Turning this part sets a damper's slow compression. It sits in a housing bore of 11.5 mm, under a shoulder that I take as datum. A 5.2 mm oil port meets the bore 4 mm below the shoulder. Oil must go from there to a hollow screw with a 6.1 mm hole, whose end is 11.25 mm below. Upward, a 6 mm hole 5.2 mm long leads out to a knob, which is 14 mm high, starts 0.15 mm further up and grips with an M4 set screw 12.35 mm above the shoulder. There are six settings 60° apart. At the hardest, the set screw is on the port's side; from there the knob turns anticlockwise, seen from above, to soften. At 49 cm³/s they should range from about 0.1 MPa of pressure drop to more than 1.3 MPa, where a relief valve takes over. Oil pressure reaches 5 MPa and must not leak out along the knob's side. Make 1,200 a year.

Six fixed holes give settings that repeat, which a tapered slot would do only with tighter machining. They are 2.4, 2, 1.7, 1.4, 1.2 and 1 mm, all 4 mm below the shoulder. With a discharge factor of 0.7, the largest drops about 0.1 MPa at 49 cm³/s. The smallest would drop about 3.5 MPa, so the relief valve opens first.

The drum is 11.45 mm across, which leaves 0.025 mm all round, so little oil slips past the chosen hole. A 6.1 mm bore from below collects the flow.

The spindle is 5.95 mm thick, with a groove for an O-ring of 1.5 mm cord inside the 6 mm hole. Its last 6 mm has a flat, 2.3 mm from the axis, for the set screw. Stainless steel 420, turned and cross drilled, keeps the holes' edges sharp.

The model, in FreeCAD:

```python
"""Metering drum, spindle up, with the housing's shoulder at z = 12.

Drawn with the knob at 0 degrees, where the oil port is on the -y side.
"""

from math import cos, radians, sin, tan

import FreeCAD as App
import Part
from FreeCAD import Vector

CORD_W = 2.2
NECK_CORE = 11.5
HOUSING_PORT_Z = 8
HOUSING_H = 17.2
STEM_FLAT = 2.3
STEM_FLAT_L = 6
HARDEST, SOFTEST = -180, 120  # the knob's first and last click
METER_D = NECK_CORE - 0.05
METER_FROM = 3.5
METER_TO = 12
METER_END = 27.5
SPINDLE_BORE, SPINDLE_D, SPINDLE_ROOT = 6, 5.95, 3.5
METER_HOLES = dict(zip(range(-90 - SOFTEST, -89 - HARDEST, 60), (2.4, 2, 1.7, 1.4, 1.2, 1)))  # angle: diameter
METER_PASSAGE = 6.1
METER_PASSAGE_L = 6
METER = [(METER_D, METER_FROM), (METER_D, METER_TO - 0.6), (SPINDLE_D + 2, METER_TO), (SPINDLE_D, METER_TO),
         (SPINDLE_D, METER_END - 0.5), (SPINDLE_D - 1, METER_END)]


def turned(outline):
    """Revolves an outline about z."""
    points = [Vector(0, 0, outline[0][1]), *(Vector(d / 2, 0, z) for d, z in outline if d),
              Vector(0, 0, outline[-1][1])]
    face = Part.Face(Part.makePolygon(points + [points[0]]))
    return face.revolve(Vector(0, 0, 0), Vector(0, 0, 1), 360)


def groove(inner, outer, z, width):
    """A ring groove centred on z."""
    base = Vector(0, 0, z - width / 2)
    return Part.makeCylinder(outer / 2, width, base).cut(Part.makeCylinder(inner / 2, width, base))


passage_end = METER_FROM + METER_PASSAGE_L
passage = turned([(METER_PASSAGE, METER_FROM), (METER_PASSAGE, passage_end),
                  (0, passage_end + METER_PASSAGE / 2 / tan(radians(140 / 2)))])

result = (
    turned(METER)
    .cut(groove(SPINDLE_ROOT, SPINDLE_BORE, (METER_TO + HOUSING_H) / 2, CORD_W))
    .cut(passage)
)
for a, d in METER_HOLES.items():
    direction = Vector(cos(radians(a)), sin(radians(a)), 0)
    hole = Part.makeCylinder(d / 2, METER_D, Vector(0, 0, HOUSING_PORT_Z), direction)
    result = result.cut(hole)

stem_flat = Part.makeBox(SPINDLE_D, SPINDLE_D, STEM_FLAT_L,
                         Vector(-SPINDLE_D / 2, STEM_FLAT, METER_END - STEM_FLAT_L))
result = result.cut(stem_flat)
Part.show(result)
```
